The oil dipstick of a pump is hollow, so that the crankcase can breathe through it. What is missing is the lid on its knob. It must let air pass, keep out dirt and most of the spray, and stay on when the knob is turned by hand.

Measured down from the knob's flat top: the knob is 28 mm across and has a round recess, 23.2 mm wide and 5 mm deep. From 0.7 to 1.4 mm down, a ridge narrows it to 22.3 mm; below that it slopes back to full width at 1.9 mm. Air with a little oil mist comes up through the middle, only as much as warming and cooling move. The knob is nylon. The lid is pushed on by hand, once. 5,000 a year.

A lid that is pushed on once by hand wants a snap fit, so I mould it in polypropylene, which flexes and stands oil.

A skirt 1.5 mm thick reaches 4 mm into the recess, 1 mm short of its floor. Its bead is 23.1 mm across and has to pass the 22.3 mm ridge, so skirt and knob give 0.4 mm all round between them. The bead's lower side is sloped to go in easily; its upper side is flat, to hold.

The rim is 27 mm across and rests on the knob's top, just inside its edge, so the hand grips the knob and not the lid. The roof is 1.8 mm thick. A single 1.6 mm hole in its centre is enough for the slow breathing and lets in little spray. The mould parts under the rim, and two slides form the bead.

CAD program (OpenSCAD, mm):

```openscad
// Vent cap, as it sits on the knob: z runs up, and the knob's flat top is at z = 9.5.

$fn = 96;

// [radius, z]
vent_cap = [
    [0.8, 11], [9.5, 11], [9.6, 5.5], [10.9, 5.5],
    [11.55, 6.9], [11.55, 7.6], [11.1, 7.6], [11.1, 9.5],
    [13.5, 9.5], [13.4, 12], [12.6, 12.8], [0.8, 12.8]
];

rotate_extrude()
    polygon(vent_cap);
```
